A stay stops a cabinet door on our delivery robot when it is 100° open. It pulls on the door through a bracket, which is yours to design.

Measure from the hinge line, along the door, and inward from the door's inner face. The door is 2 mm steel sheet. The stay's eye must turn at 80 mm from the hinge and 20 mm inward, on an M5 shoulder screw with 7 mm of thread, whose axis is parallel to the hinge. With the door shut, the tower's post fills the first 41 mm from the hinge.

If someone leans on the open door with 50 N at its edge, the stay pulls with 400 N: about 270 N away from the sheet and 300 N along it, towards the hinge. Doors see daily use. 600 a year.

The weak neighbour is the 2 mm door sheet, so the pull has to be spread. I use a flat plate on edge, laser-cut from 5 mm S235, with a 70 mm base welded to the door and tapering to 20 mm at the tip.

The 300 N along the door acts 20 mm above the sheet and gives 6 N m at the weld. Over 70 mm of base, with the 270 N straight pull added, the highest line load is about 11 N per mm. Half the base length would more than triple it.

The base cannot grow much: it starts 45 mm from the hinge, and the post ends at 41.

The screw's thread goes straight into the 5 mm plate, and the tip extends 9 mm past the hole's centre. The shape is symmetrical, so it suits doors of either hand.

The part in FreeCAD (millimetres):

```python
"""Stay lug. Its long edge is welded to the door, and spreads the stay's pull.
The origin is the centre of the screw's hole, on one face of the plate. x runs along the door, with the hinge line 80 away;
y runs inward, and the door's inner face is y = -20."""

import FreeCAD as App
import Part
from FreeCAD import Vector

PLATE_T = 5
TUBE = 40
STAY_LUG = (70, 20, 9)


def across(x, y):
    return [Vector(x, y, 0), Vector(-x, y, 0)]


base, tip, beyond = STAY_LUG
points = [
    *across(-base / 2, -TUBE / 2),
    Vector(base / 2, 4 - TUBE / 2, 0),
    *across(tip / 2, beyond),
    Vector(-base / 2, 4 - TUBE / 2, 0),
]
plate = Part.Face(Part.makePolygon(points + points[:1])).extrude(Vector(0, 0, PLATE_T))
lug = plate.cut(Part.makeCylinder(5 / 2, PLATE_T))

result = lug
Part.show(result)
```
